On top of the crawler's mast sits a receiver that picks up a 12 to 26 Hz magnetic field through the pipe wall. Design its case, open at both ends; separate caps close it.

It rests in a channel 68.6 mm wide inside. Take the channel's floor as z = 0 and the middle of its length as y = 0. Two M4 screws come up through that floor at y = ±35, reaching 6 mm into the case. Each cap is held by four M3 screws on 58 × 34 mm, centred at z = 22.

Inside go a circuit board, 63 × 111 × 1.6 mm, and a pick-up coil that hangs 14.5 mm below the roof on four M3 screws, 42 × 56 mm apart. One side carries a 16 mm socket at y = 36, a 5 mm lamp at 0 and a 7 mm control at -36, all at z = 25.5. The socket's nut is 19 mm across flats.

Damp, dirty pipes. 60 a year.

The field has to get in. At 26 Hz the skin depth in 6063 is about 18 mm, so a 2 mm wall hardly weakens it, and aluminium isn't magnetic.

Nearly everything inside runs the full length, which suits an extrusion. The section includes four corner ports for the caps' M3 threads, a pair of guides with a 1.8 mm slot for the board, and a rib in the floor. The rib gives the M4 screws 6 mm of thread where the floor alone has 3. After sawing, only holes and threads remain. Sixty cases use under 7 m of section a year, so the die must serve for years.

The case is 68 mm wide for the channel, and 112 mm long for the board. At 44 mm high, the coil hangs above the board with about 15 mm between them. The board's top is at z = 12.1, 2.4 mm under the corners of the socket's nut, and its underside is 4.5 mm above the tips of the M4 screws. Fine grooves run along roof and sides.

The socket's nut needs room to turn, and that sets the height of the guides. Its corners sweep from z = 14.5 up to 36.5. With the guides 1.5 mm higher, the upper one would stand up to 15.2, in the nut's way, so it ends at 13.7. An upper port as thick as the lower ones would clear the corners by only 0.05 mm. The undersides of the two upper ports are therefore 0.4 mm higher, which leaves 0.6 mm of metal below their M3 threads. With the socket at z = 25.5, the corners clear the guide by 0.8 mm and the port by 0.45 mm.

The model, in CadQuery:

```python
"""Receiver case. The origin is at its middle, 22 mm above the channel's floor."""

import cadquery as cq

PITCH = {3: 0.5, 4: 0.7, 5: 0.8, 6: 1, 8: 1.25, 10: 1.5, 12: 1.75}
CLEAR = {3: 3.4, 4: 4.5, 5: 5.5, 6: 6.6, 8: 9, 12: 13.5}
PANEL_HOLE = 16.2


def corners(dx, dy, x=0, y=0):
    """The four corners of a hole pattern dx by dy."""
    return [(x + i * dx / 2, y + j * dy / 2) for i in (-1, 1) for j in (-1, 1)]


def tapped(points, size, depth):
    """A blind tapped hole, drilled three pitches deeper than its thread."""
    return points.cboreHole(size - PITCH[size], size, depth, depth + 3 * PITCH[size])


BOARD_T = 1.6
RECEIVER = (68, 112, 44)
RECEIVER_WALL = 2
RECEIVER_FLOOR = 3
RECEIVER_RIB = (10, 6)
RECEIVER_PORTS = corners(58, 34)
PORT_TRIM = 0.4  # off the undersides of the upper ports, so that the socket's nut can turn
CAP_SINK = 6.8
PORT_THREAD = 9
RECEIVER_LINES, RECEIVER_LINE = (27, 16), (1, 0.4)  # fine grooves along roof and sides: x, z; width, depth
PICK_UP_SCREWS = corners(42, 56)
RECEIVER_BOARD_Z = -11.5  # the board's underside; its guides stay below the sweep of the socket's nut
RECEIVER_PANEL, PANEL_Z, POT_THREAD, LAMP_D = {"socket": 36, "lamp": 0, "pot": -36}, 3.5, 7, 5
RECEIVER_HOLES = {"socket": PANEL_HOLE, "lamp": LAMP_D + 0.1, "pot": POT_THREAD + 0.2}
CRADLE_PITCH = 70


def pair(at, pitch):
    return [(at[0], at[1] - pitch / 2), (at[0], at[1] + pitch / 2)]


CRADLE_HOLES = pair((0, 0), CRADLE_PITCH)


def bars(points, width, height):
    """Rectangular bars along the whole case, centred on points (x, z)."""
    return cq.Workplane("XZ").pushPoints(points).rect(width, height).extrude(RECEIVER[1] / 2, both=True)


def receiver_extrusion():
    """The extrusion, with a screw port in each corner, a pair of card guides and a rib for the channel's screws."""
    width, length, height = RECEIVER
    inner = width / 2 - RECEIVER_WALL
    body = cq.Workplane("XY").box(width, length, height).edges("|Y").fillet(3)
    body = body.cut(
        bars([(0, (RECEIVER_FLOOR - RECEIVER_WALL) / 2)], 2 * inner, height - RECEIVER_FLOOR - RECEIVER_WALL)
    )
    for x, y in RECEIVER_PORTS:
        trim = PORT_TRIM if y > 0 else 0
        port = cq.Workplane("XY").box(7, length, 7 - trim).edges("|Y").fillet(2)
        body = body.union(port.translate((x * 1.03, 0, y * 1.06 + trim / 2)))
    return (
        body.union(bars(corners(2 * inner, BOARD_T + 1.7, 0, RECEIVER_BOARD_Z + BOARD_T / 2), 4, 1.5))
        .union(bars([(0, (RECEIVER_RIB[1] - height) / 2)], *RECEIVER_RIB))
        .cut(bars([(-RECEIVER_LINES[0], height / 2), (RECEIVER_LINES[0], height / 2)], RECEIVER_LINE[0], 2 * RECEIVER_LINE[1]))
        .cut(bars([(-width / 2, RECEIVER_LINES[1]), (width / 2, RECEIVER_LINES[1])], 2 * RECEIVER_LINE[1], RECEIVER_LINE[0]))
    )


width, length, height = RECEIVER
case = receiver_extrusion()

for side in (-1, 1):
    end = cq.Workplane(cq.Plane((0, side * length / 2, 0), (1, 0, 0), (0, side, 0)))
    case = tapped(case.copyWorkplane(end).pushPoints(RECEIVER_PORTS), 3, PORT_THREAD)

panel = cq.Workplane("ZY", origin=(-width / 2, 0, 0))
for name, diameter in RECEIVER_HOLES.items():
    case = case.copyWorkplane(panel).pushPoints([(PANEL_Z, RECEIVER_PANEL[name])]).hole(diameter, RECEIVER_WALL)

case = (
    case.copyWorkplane(cq.Workplane("XY", origin=(0, 0, RECEIVER_RIB[1] - height / 2)))
    .pushPoints(CRADLE_HOLES)
    .hole(4, RECEIVER_RIB[1])
    .copyWorkplane(cq.Workplane("XY", origin=(0, 0, height / 2)))
    .pushPoints(PICK_UP_SCREWS)
    .cskHole(CLEAR[3], CAP_SINK, 90, RECEIVER_WALL)
)

result = case
```
